- It keeps two ball bearings, 25 × 47 × 12 mm each, on the fixed pin of an idler gear.
- The pin has an M8 thread in its end. That end lies 0.5 mm below the upper bearing's face.
- The inner rings stand still and are 32 mm across at the face. The outer rings turn with the gear.
- The gear has a 42 mm opening above the bearings.
- A fixed cover lies 7 mm above the bearing's face.
- Spur teeth: there is no axial thrust beyond the gear's own weight, a few kilograms.
- It runs in grease. 60 a year.

With 7 mm below the cover, an M8 cap screw is out: its head alone is 8 mm high. A countersunk screw sinks into the washer instead. I make the washer 6 mm thick, which leaves 1 mm to the cover. The 90° countersink is 18 mm wide and 4.5 mm deep, with 1.5 mm of plain 9 mm hole below it.

The outside diameter is 31 mm. That covers nearly the whole face of the inner ring but stays off the turning outer ring, and it clears the gear's opening by 5.5 mm all round. Because the pin ends 0.5 mm low, the washer clamps the rings and never bottoms on the pin.

It is turned from C45 bar, which is hard enough under the screw head, and blackened.

CAD program (FreeCAD, mm):

```python
"""Idler washer."""

import FreeCAD as App
import Part
from FreeCAD import Vector

CLEAR = {3: 3.4, 4: 4.5, 5: 5.5, 6: 6.6, 8: 9, 10: 11, 12: 13.5, 16: 17.5, 20: 22, 24: 25}
COUNTERSINK_D = 18
END_WASHER = 6


def section(*corners):
    """Half the section of a round piece through corners (diameter, z) or (diameter, z, chamfer)."""
    points, plain = [], [Vector(c[0] / 2, 0, c[1]) for c in corners]
    for k, corner in enumerate(corners):
        here, neighbours = plain[k], (plain[k - 1], plain[(k + 1) % len(plain)])
        points += [here + (p - here).normalize() * corner[2] for p in neighbours] if len(corner) > 2 else [here]
    return Part.Face(Part.makePolygon(points + [points[0]]))


def washer_section(d):
    """An end washer for an M8 countersunk screw."""
    return section((CLEAR[8], 0), (d, 0, 0.5), (d, END_WASHER, 0.5), (COUNTERSINK_D, END_WASHER), (CLEAR[8], END_WASHER - (COUNTERSINK_D - CLEAR[8]) / 2))


washer = washer_section(31).revolve(Vector(0, 0, 0), Vector(0, 0, 1), 360)

result = washer
Part.show(result)
```
